Three keys side by side fill an opening of 48.4 × 15.8 mm in a robot's top, centred 26 mm behind the marker's axis; heights here are above the circuit board, with the top's faces at 8.4 and 10.4 mm. Under them, at x −17, 0 and 17 mm, stand 3 N switches with buttons 3 mm across, reaching 4.3 mm, travelling 0.9 mm and closing about half-way, in bodies 6.2 mm square and 2.8 mm high. The keys can be fixed only to four 1.6 mm pegs under the top, at x ±12.8 mm and 13 and 17 mm ahead of the axis; between pegs and keys lie a collar of 9.9 mm radius round the axis and bosses from x ±20 mm outward. A child may press 10 N anywhere on a key, indoors, and 50,000 sets are made a year.

Three loose keys would each need guides, so all three are one ABS moulding that bends. Two tabs take the pegs, and each key hangs on two springs, 1.8 × 1.1 mm and at least 29.3 mm long. The springs run between collar and bosses; the middle key's pair slants inward once past the collar's widest point.

Length keeps them soft: 1 mm of travel, after which the key lies level, strains them 3 × 1.1 × 1 / 29.3² = 0.4%. A press on a key's front edge tips it and bends them far more, an estimated 1.05% at 10 N, where ABS springs back from 1.2%. That needs a test.

A cross under each key presses the button with its middle. After 1.0 mm its four ends land on the switch's body, which then takes the force. Lips under the top keep the keys in, and a key pressed at one edge hinges on the other. Sunk marks, a square, a triangle and a circle, can be felt.

The part in CadQuery (millimetres):

```python
"""Key strip. The origin lies on the marker's axis, 45.1 mm below the circuit board's top face; y points to the back."""

import cadquery as cq

DRAFT = 0.6
WALL = 2
GAP = 0.1  # between the cross and the switch's button at rest
PLAY = 0.2  # the holes are this much wider than the pegs
PEG_D = 1.6
TOP = 55.5
CEILING = TOP - WALL
QUARTERS = [(1, 1), (-1, 1), (-1, -1), (1, -1)]
MARK = 0.3
KEY_Y, KEY_DEEP, KEY_HALF, KEY_SPLIT, KEY_R, KEY_GAP = 26, 15.4, 24, 10, 4.5, 0.4
KEY_X = (KEY_HALF + KEY_SPLIT) / 2
KEYS = {"square": -KEY_X, "play": 0, "circle": KEY_X}
KEY_FRONT, KEY_BACK = KEY_Y - KEY_DEEP / 2, KEY_Y + KEY_DEEP / 2
KEY_T, SPRING_T, SPRING_W = 2.4, 1.1, 1.8
ANCHOR_FROM, ANCHOR_TO, ANCHOR_Y, ANCHOR_W, ANCHOR_T = 10.6, 19.6, -15, 8, 1.6
SPRING_ROOT = ANCHOR_Y + ANCHOR_W / 2
SPRING_KNEE = 1  # the middle key's springs pass the marker's collar and slant inward from here
KEY_SPRINGS = [(11.5, 6), (15, 15), (18.7, 18.7)]  # x at the anchor and at the key
KEY_PEGS = [(s * 12.8, ANCHOR_Y + t * ANCHOR_W / 4) for s, t in QUARTERS]
KEY_LIPS, KEY_LIP = [(7.6, KEY_BACK), (12.2, KEY_BACK), (18.6, KEY_BACK), (12.2, KEY_FRONT)], 1.3  # under the cover
PLUNGER_W, PLUNGER_T = 5.8, 1.2  # the cross under each key
BOARD_T = 1.6
MAIN_Z = 43.5
MAIN_TOP = MAIN_Z + BOARD_T
SWITCH_H = 4.3
SWITCH_BODY = 2.8
SWITCH_BUTTON = 3
SWITCH_TRAVEL = 0.9


def block(x, y, w, h, start, end):
    """A block centred on x and y, between two heights."""
    return cq.Workplane("XY", origin=(x, y, start)).rect(w, h).extrude(end - start)


under, half_gap = TOP - KEY_T, KEY_GAP / 2
keys = block(0, KEY_Y, 2 * KEY_HALF, KEY_DEEP, under, TOP).edges("|Z").fillet(KEY_R)
for x in (-KEY_SPLIT, KEY_SPLIT):  # the gaps open downward, which gives the mould a stout blade
    keys = keys.cut(
        cq.Workplane("XZ", origin=(0, KEY_FRONT, 0))
        .polyline([
            (x - half_gap, TOP), (x + half_gap, TOP), (x + half_gap, TOP - 0.5),
            (x + 1.2, under), (x - 1.2, under), (x - half_gap, TOP - 0.5),
        ])
        .close()
        .extrude(-KEY_DEEP)
    )

# square, triangle and circle that a finger can feel
square = (
    block(KEYS["square"], KEY_Y, 6, 6, TOP - MARK, TOP).edges("|Z").fillet(1.2)
    .cut(block(KEYS["square"], KEY_Y, 5, 5, TOP - MARK, TOP).edges("|Z").fillet(0.7))
)
circle = cq.Workplane("XY", origin=(KEYS["circle"], KEY_Y, TOP)).circle(3.4).circle(2.9).extrude(-MARK)
triangle = (
    cq.Workplane(cq.Plane((KEYS["play"], KEY_Y, TOP), (-1, 0, 0), (0, 0, 1)))
    .polygon(3, 2 * 5.6)
    .extrude(-MARK)
    .edges("|Z")
    .fillet(0.9)
)
keys = keys.cut(square).cut(circle).cut(triangle)

# two anchors ahead of the marker's collar, and two springs to each key, long enough for a press on its front edge
anchor_x = (ANCHOR_FROM + ANCHOR_TO) / 2
anchors = (
    cq.Workplane("XY", origin=(0, 0, CEILING))
    .pushPoints([(-anchor_x, ANCHOR_Y), (anchor_x, ANCHOR_Y)])
    .rect(ANCHOR_TO - ANCHOR_FROM, ANCHOR_W)
    .extrude(-ANCHOR_T)
    .pushPoints(KEY_PEGS)
    .cskHole(PEG_D + PLAY, PEG_D + PLAY + 2 * 0.2, 90)
)
keys = keys.union(anchors)
for s in (-1, 1):
    for root, tip in KEY_SPRINGS:
        line = [(s * root, SPRING_ROOT), (s * root, SPRING_KNEE), (s * tip, KEY_FRONT), (s * tip, KEY_FRONT + 2)]
        left = [(x - SPRING_W / 2, y) for x, y in line]
        right = [(x + SPRING_W / 2, y) for x, y in reversed(line)]
        keys = keys.union(
            cq.Workplane("XY", origin=(0, 0, CEILING - SPRING_T)).polyline(left + right).close().extrude(SPRING_T)
        )

# lips under the cover: a key that is pressed at one edge hinges on those of the other
for s in (-1, 1):
    for x, y in KEY_LIPS:
        keys = keys.union(block(s * x, y, SPRING_W, 2 * KEY_LIP, CEILING - SPRING_T, CEILING))
    keys = keys.union(block(s * KEY_HALF, KEY_Y, 2 * KEY_LIP, 2 * SPRING_W, CEILING - SPRING_T, CEILING))

# the middle of a cross bears on each switch's button; its four ends land on the switch's body at the end of the stroke
plunger_h = under - (MAIN_TOP + SWITCH_BODY + GAP + SWITCH_TRAVEL)
for x in KEYS.values():
    for w, h in ((PLUNGER_W, PLUNGER_T), (PLUNGER_T, PLUNGER_W)):
        keys = keys.union(
            cq.Workplane("YX", origin=(x, KEY_Y, under)).rect(w, h).extrude(plunger_h, taper=DRAFT)
        )
keys = keys.cut(
    cq.Workplane("XY", origin=(0, 0, MAIN_TOP))
    .pushPoints([(x, KEY_Y) for x in KEYS.values()])
    .circle((SWITCH_BUTTON + 0.6) / 2)
    .extrude(SWITCH_H + GAP)
)

result = keys
```
